Body of a robot's air gripper, 500 a year. Sizes in mm from the base's centre: X jaw travel, Z up.
- Two sliding jaws, 17.7 wide, undersides z 49.3, outer ends reaching x ±83. Three ribs a side at z 58, 65, 72: 4 proud, crest 2.4, flanks 15°.
- Oval piston, 61.5 × 47.5, stopped upward at z 36.5; 8 bar. Its 13 rod runs in a pressed bush, 19 × 11, from z 40.3, above a 13 × 2 O-ring.
- Bottom cover 69.7 × 63 × 6.5, M5 at (±26.75, ±25.5). It takes opening air at (-30, -18), and has plugged M3 ports there and at (30, -18) for feeding either side from below, each passage sealed by a 3 × 1 O-ring. Its oval spigot stands in the bore up to z 10 and carries the bore's seal.
- Top cover, M3 at (±21, ±18).
- M6 bolts on 82 × 48, or two crosswise at z 29.
- Front G1/8 fittings.
- Upward-facing 8 mm switches at x ±61, faces z 48.4. Their clamps: M3 at x ±55, y 7.5, z 29 and 36.
- Room: 180 × 70 × 85.

The body must guide steel jaws, hold 8 bar and stay light on a wrist. I mill it from 7075-T6 bar and hard anodise it, so that guide and bore get a hard skin without liners.

The slot is 18 wide and 26 across its grooves. The grooves are milled in steps and sized by a short broach, so slot and floor run straight from end to end. Both mouths have a 0.5 lead-in for the jaws.

The bore is 62 × 48 with R22 corners, which leaves 7.5 of wall in a 63 deep body. Closing air enters through the roof and opening air through the bottom cover, so the piston seal crosses no hole.

Below z 40 the body is only 110 long. Each switch stands under the 28 mm overhang and stops on a 0.6 lip around a 7 mm window. The bush seat opens upward, with the O-ring's gland under it, so both go in from above. Eight further M3 threads are in the top.

The model, in CadQuery:

```python
"""Housing."""

from math import cos, radians, tan
import cadquery as cq

EDGE = 0.3  # broken edges and hole mouths
LEAD_IN = 0.5
DRILL_POINT = 118
CLEAR = {2: 2.4, 3: 3.4, 5: 5.5, 6: 6.6}  # clearance holes by thread
PITCH = {2: 0.4, 3: 0.5, 5: 0.8, 6: 1}
M6_CBORE = 11
SEAT_D, SEAT_DEPTH = 10, 3  # H7 seats for centring sleeves
BODY_L, BODY_W, BODY_H = 166, 63, 83
BLOCK_L, BLOCK_H = 110, 40
FLAT_L, END_W = 131, 50
BEVEL, BEVEL_R = 2.5, 800  # the top chamfer follows an arc, and so widens toward the ends
MOUNT_X, MOUNT_Y = 41, 24
MOUNT_FLOOR = 46  # above the ports, for M6 x 55 bolts
CROSS_Z, CROSS_CBORE_DEPTH = 29, 20
DUST_X, DUST_Y = (52, 75), 20  # M3 for a dust cover
M3_THREAD, M3_DRILLED = 7, 9
SLOT_W = 18
SLOT_FLOOR = 49  # flat from end to end, so that the jaws shut in the wedge on the piston's rod, which drives them
RIBS, RIB_PITCH, RIB_Z = 3, 7, 58  # RIB_Z: middle of the lowest rib
RIB_OUT, RIB_CREST, RIB_FLANK = 4, 2.4, 15
TOOTH_EDGE = 0.3  # chamfer on the housing's teeth, which clears what the grinding wheel's corner leaves in the roots of the jaws' ribs
BORE_L, BORE_W, BORE_R = 62, 48, 22  # the area of a round bore of 57
BORE_ROOF = 36.5
ROD_HOLE = 13.5
GLAND_D = 16.4
GLAND_W = 2.6
GLAND_Z = 37.7
GLAND_LEAD = 0.4
BUSH_D = 19
BUSH_WAY_D = 20
PORT_X, PORT_Z = 30, 39
PORT_D = 9.73
PORT_CORE = 8.8
PORT_THREAD, PORT_DEPTH, PORT_MOUTH = 9, 13, 10.7
AIR_D, AIR_Y, AIR_TOP = 3, -18, 39.5  # upright passages from the ports to the base
AIR_RING_SEAT_D = 5.4
AIR_RING_SEAT = 0.8
FEED_X, FEED_Z, RISER_Y = 28, 40.5, -6  # leads the closing air over the piston
RISER_D, RISER_TOP = 4.2, 41
BASE_L = 70
BASE_T = 6.5
BASE_SCREW_X, BASE_SCREW_Y = 26.75, 25.5
M5_THREAD, M5_DRILLED = 11, 14
CLAMP_T = 12
CLAMP_H = 15
SENSOR_WAY_D = 8.5
SENSOR_LIP, SENSOR_WINDOW_D = 0.6, 7  # the switch stops on this lip, 0.9 under the foot of the switch cam in the jaw and 4.6 under all else that passes over it
CLAMP_SCREW_Y = 7.5
CLAMP_SCREW_Z = 3.5
COVER_SCREW_X = 21
COVER_SCREW_Y = 18
SENSOR_X, CLAMP_Z = BLOCK_L / 2 + CLAMP_T / 2, BLOCK_H - CLAMP_H / 2
BUSH_Z = GLAND_Z + GLAND_W
CORNERS = ((1, 1), (-1, 1), (-1, -1), (1, -1))
MOUNTS = [(sx * MOUNT_X, sy * MOUNT_Y) for sx, sy in CORNERS]
BASE_SCREWS = [(sx * BASE_SCREW_X, sy * BASE_SCREW_Y) for sx, sy in CORNERS]
COVER_SCREWS = [(sx * COVER_SCREW_X, sy * COVER_SCREW_Y) for sx, sy in CORNERS]
DUST_HOLES = [(sx * x, sy * DUST_Y) for sy in (1, -1) for sx in (1, -1) for x in DUST_X]
AIR_WAYS = [(-PORT_X, AIR_Y), (PORT_X, AIR_Y)]
PLAN = [(-BODY_L / 2, END_W / 2), (-FLAT_L / 2, BODY_W / 2), (FLAT_L / 2, BODY_W / 2), (BODY_L / 2, END_W / 2)]
PLAN += [(-x, -y) for x, y in PLAN]
UP, DOWN, BACK, FORTH = (0, 0, 1), (0, 0, -1), (0, 1, 0), (0, -1, 0)
ON_BASE = (True, True, False)


def rib_half(y, gap=0):
    """Half the thickness of a guide rib at y from the middle plane."""
    return RIB_CREST / 2 + (SLOT_W / 2 + RIB_OUT - y) * tan(radians(RIB_FLANK)) - gap / cos(radians(RIB_FLANK))


def guide_outline(bottom, top, side_gap=0, flank_gap=0, edge=0):
    """The guide's section as (y, z), three ribs a side, z from the base of the housing. edge chamfers the teeth between the ribs."""
    root, crest = SLOT_W / 2 - side_gap, SLOT_W / 2 + RIB_OUT - side_gap
    flank = [(root, rib_half(root, flank_gap) + edge), (root + edge, rib_half(root + edge, flank_gap)), (crest, rib_half(crest, flank_gap))]
    side = [(root, bottom)]
    for z in (RIB_Z + k * RIB_PITCH for k in range(RIBS)):
        side += [(y, z - half) for y, half in flank] + [(y, z + half) for y, half in reversed(flank)]
    side = [*dict.fromkeys(side), (root, top)]
    return side + [(-y, z) for y, z in reversed(side)]


def hole(*steps, mouth=0, point=False):
    """A hole that runs down from z = 0 in (diameter, depth) steps, with a chamfered mouth and a drill's point."""
    outline, top = [(0, 0), (steps[0][0] / 2 + mouth, 0)], mouth
    for d, depth in steps:
        outline += [(d / 2, -top), (d / 2, -depth)]
        top = depth
    outline.append((0, -top - point * steps[-1][0] / 2 / tan(radians(DRILL_POINT / 2))))
    return cq.Workplane("XZ").polyline(list(dict.fromkeys(outline))).close().revolve(360, (0, 0, 0), (0, 1, 0))


def tapped(d, thread, drilled):
    """A blind tapped hole: the thread at its major diameter, and the core hole under it."""
    return hole((d, thread), (d - PITCH[d], drilled), mouth=d / 20, point=True)


def drill(body, tool, way, places):
    """Cuts a hole of that form in the body at each place, along way."""
    planes = [cq.Plane(place, normal=-cq.Vector(way)) for place in places]
    return body.cut(cq.Workplane().newObject([tool.val().moved(plane.location) for plane in planes]))


def oval(inset):
    """The outline of the bore, so much further in."""
    return cq.Sketch().rect(BORE_L - 2 * inset, BORE_W - 2 * inset).vertices().fillet(BORE_R - inset).reset()


housing = (
    cq.Workplane()
    .box(BLOCK_L, BODY_W, BLOCK_H, centered=ON_BASE)
    .union(cq.Workplane().workplane(offset=BLOCK_H).polyline(PLAN).close().extrude(BODY_H - BLOCK_H))
)

# Arched chamfers along the top
rim, run = BODY_W / 2 - BEVEL, 4 * BEVEL
for side in (1, -1):
    middle = side * (rim - BEVEL_R)
    housing = housing.cut(
        cq.Workplane("YZ")
        .polyline([(side * rim, BODY_H), (side * (rim + run), BODY_H - run), (side * (rim + run), BODY_H)])
        .close()
        .revolve(360, (middle, 0, 0), (middle, 1, 0))
    )

# Jaw guide, with broken edges along the top and a lead-in all round each mouth
housing = housing.cut(
    cq.Workplane("YZ")
    .polyline(guide_outline(SLOT_FLOOR, BODY_H, edge=TOOTH_EDGE))
    .close()
    .extrude(BODY_L / 2, both=True)
).cut(
    cq.Workplane("YZ")
    .pushPoints([(SLOT_W / 2, BODY_H), (-SLOT_W / 2, BODY_H)])
    .polygon(4, 2 * EDGE)
    .extrude(BODY_L / 2, both=True)
)
for side in (1, -1):
    sections = []
    for gap in (-LEAD_IN, TOOTH_EDGE):
        x = side * (BODY_L / 2 - LEAD_IN - gap)
        outline = guide_outline(SLOT_FLOOR + gap, BODY_H + 1, gap, gap)
        sections.append(cq.Wire.makePolygon([cq.Vector(x, y, z) for y, z in outline], close=True))
    housing = housing.cut(cq.Workplane(obj=cq.Solid.makeLoft(sections, True)))

# Seat of the bottom cover, and the oval bore with its lead-in
housing = (
    housing.cut(cq.Workplane().box(BASE_L, BODY_W, BASE_T, centered=ON_BASE))
    .cut(cq.Workplane().placeSketch(oval(0)).extrude(BORE_ROOF))
    .cut(
        cq.Workplane()
        .placeSketch(
            oval(-LEAD_IN).moved(cq.Location((0, 0, BASE_T))),
            oval(0).moved(cq.Location((0, 0, BASE_T + LEAD_IN / tan(radians(30))))),
        )
        .loft(ruled=True)
    )
)

# Way down for the rod bush, its seat, and under that the gland of the rod seal
housing = drill(housing, hole((BUSH_WAY_D, BODY_H - SLOT_FLOOR)), DOWN, [(0, 0, BODY_H)])
housing = drill(housing, hole((BUSH_D, SLOT_FLOOR - BUSH_Z), mouth=EDGE), DOWN, [(0, 0, SLOT_FLOOR)])
housing = drill(housing, hole((GLAND_D, GLAND_W), (ROD_HOLE, BUSH_Z - BORE_ROOF), mouth=GLAND_LEAD), DOWN, [(0, 0, BUSH_Z)])

# Air: the left port opens the jaws, the right one closes them
port = hole((PORT_D, PORT_THREAD), (PORT_CORE, PORT_DEPTH), mouth=(PORT_MOUTH - PORT_D) / 2)
air_way = hole((AIR_RING_SEAT_D, AIR_RING_SEAT), (AIR_D, AIR_TOP - BASE_T), point=True)
housing = drill(housing, port, BACK, [(x, -BODY_W / 2, PORT_Z) for x, _ in AIR_WAYS])
housing = drill(housing, air_way, UP, [(x, y, BASE_T) for x, y in AIR_WAYS])
housing = drill(housing, hole((AIR_D, BODY_W / 2 + RISER_Y), point=True), BACK, [(FEED_X, -BODY_W / 2, FEED_Z)])
housing = drill(housing, hole((RISER_D, RISER_TOP - BORE_ROOF), point=True), UP, [(FEED_X, RISER_Y, BORE_ROOF)])

# Mounting: four M6 bolts from the top or two from the front, each with a centring seat
bolt = hole((M6_CBORE, BODY_H - MOUNT_FLOOR), (CLEAR[6], BODY_H), mouth=LEAD_IN)
cross_bolt = hole((M6_CBORE, CROSS_CBORE_DEPTH), (CLEAR[6], BODY_W), mouth=EDGE)
housing = drill(housing, bolt, DOWN, [(x, y, BODY_H) for x, y in MOUNTS])
housing = drill(housing, cross_bolt, BACK, [(x, -BODY_W / 2, CROSS_Z) for x in (MOUNT_X, -MOUNT_X)])
seat = hole((SEAT_D, SEAT_DEPTH), mouth=EDGE)
housing = drill(housing, seat, UP, [(x, y, 0) for x, y in MOUNTS])
housing = drill(housing, seat, FORTH, [(x, BODY_W / 2, CROSS_Z) for x in (MOUNT_X, -MOUNT_X)])

# Threads for the covers and the sensor clamps, and the ways for the switches with their depth stops
switch_way = hole((SENSOR_WAY_D, SLOT_FLOOR - SENSOR_LIP - BLOCK_H), (SENSOR_WINDOW_D, SLOT_FLOOR - BLOCK_H))
m3 = tapped(3, M3_THREAD, M3_DRILLED)
housing = drill(housing, m3, DOWN, [(x, y, BODY_H) for x, y in COVER_SCREWS + DUST_HOLES])
housing = drill(housing, tapped(5, M5_THREAD, M5_DRILLED), UP, [(x, y, BASE_T) for x, y in BASE_SCREWS])
for side in (1, -1):
    clamp_screws = [(side * BLOCK_L / 2, CLAMP_SCREW_Y, CLAMP_Z + z) for z in (CLAMP_SCREW_Z, -CLAMP_SCREW_Z)]
    housing = drill(housing, m3, (-side, 0, 0), clamp_screws)
    housing = drill(housing, switch_way, UP, [(side * SENSOR_X, 0, BLOCK_H)])

result = housing
```
